Cables cross the shoulder and the elbow of a robot arm through a hollow steel stub, the same at both joints. As the joint turns, by up to 210° in all, they rub and bend over the stub's edges. Line the stub so that they can't chafe.

Take the outer face of the stub's flange as zero, inwards negative. The bore is 42 mm and runs to -32.5, with a chamfer of 1.5 mm at the flange and 1 mm at the inner end. Screw heads on the flange begin at 30.5 mm radius. A joint bearing and its seal sit around the stub, so nothing may widen beyond the bore at the inner end. The thicker harness measures 29 mm.

Inside the covers it is dry, between 0 and 45 °C. With two in each arm we need 600 a year.

Steel edges would wear the cable jackets, so the liner is a smooth nylon sleeve with rounded mouths. It carries no load. Printing it from PA12 powder needs no mould and gives the lip and the rounded edges without extra work. The smoothness does take extra work: straight from the powder the surface is grainy, roughly Ra 10 µm, and would itself chafe the jackets. Each liner must therefore be vapour-smoothed, bore and both mouths included, before it is glued in.

The sleeve is 41.7 mm outside, which leaves 0.15 mm a side in the bore for adhesive, and 39 mm inside, 10 mm more than the harness. It runs the full 32.5 mm, so that no steel edge stays bare at the inner end, where its mouth is rounded by 1.2 mm.

At the outer end a lip, 48 mm across and 1.5 mm thick, rests on the flange. It covers the stub's chamfer and stops the liner from sliding in. It also stays 6.5 mm clear of the screw heads. The cables turn most sharply here, so the inside edge has a radius of 2.5 mm.

CAD program (OpenSCAD, mm):

```openscad
// Idle liner.

$fn = 180;

IDLE_BEARING = [50, 65, 7];  // 6810 and its lip seal, at J2 and J3
IDLE_SEAL = [50, 65, 7];
DRUM_HALF = 65;
CHEEK_PAD = 77;
STUB_BORE = 42;
STUB_FLANGE_T = 4;
LINER_T = 1.5;  // nylon liners keep the cables off the steel stubs
LINER_LIP = 3;
LINER_PLAY = 0.3;

IDLE_DEPTH = IDLE_BEARING[2] + IDLE_SEAL[2] + 1.5;
stub_length = CHEEK_PAD - DRUM_HALF + IDLE_DEPTH + 1;

bore = STUB_BORE / 2;
end = -stub_length - STUB_FLANGE_T;
inner = bore - LINER_T;
outer = bore - LINER_PLAY / 2;

mouth_r = 2.5;
lip_r = 1;
end_r = 1.2;

// Points of an arc about c, from angle a to angle b.
function arc(c, r, a, b, steps = 24) =
    [for (i = [0:steps]) c + r * [cos(a + (b - a) * i / steps), sin(a + (b - a) * i / steps)]];

module liner() {
    rotate_extrude()
        polygon(concat(
            arc([inner + mouth_r, LINER_T - mouth_r], mouth_r, 180, 90),
            arc([bore + LINER_LIP - lip_r, LINER_T - lip_r], lip_r, 90, 0),
            [[bore + LINER_LIP, 0], [outer, 0], [outer, end]],
            arc([inner + end_r, end + end_r], end_r, 270, 180)
        ));
}

liner();
```
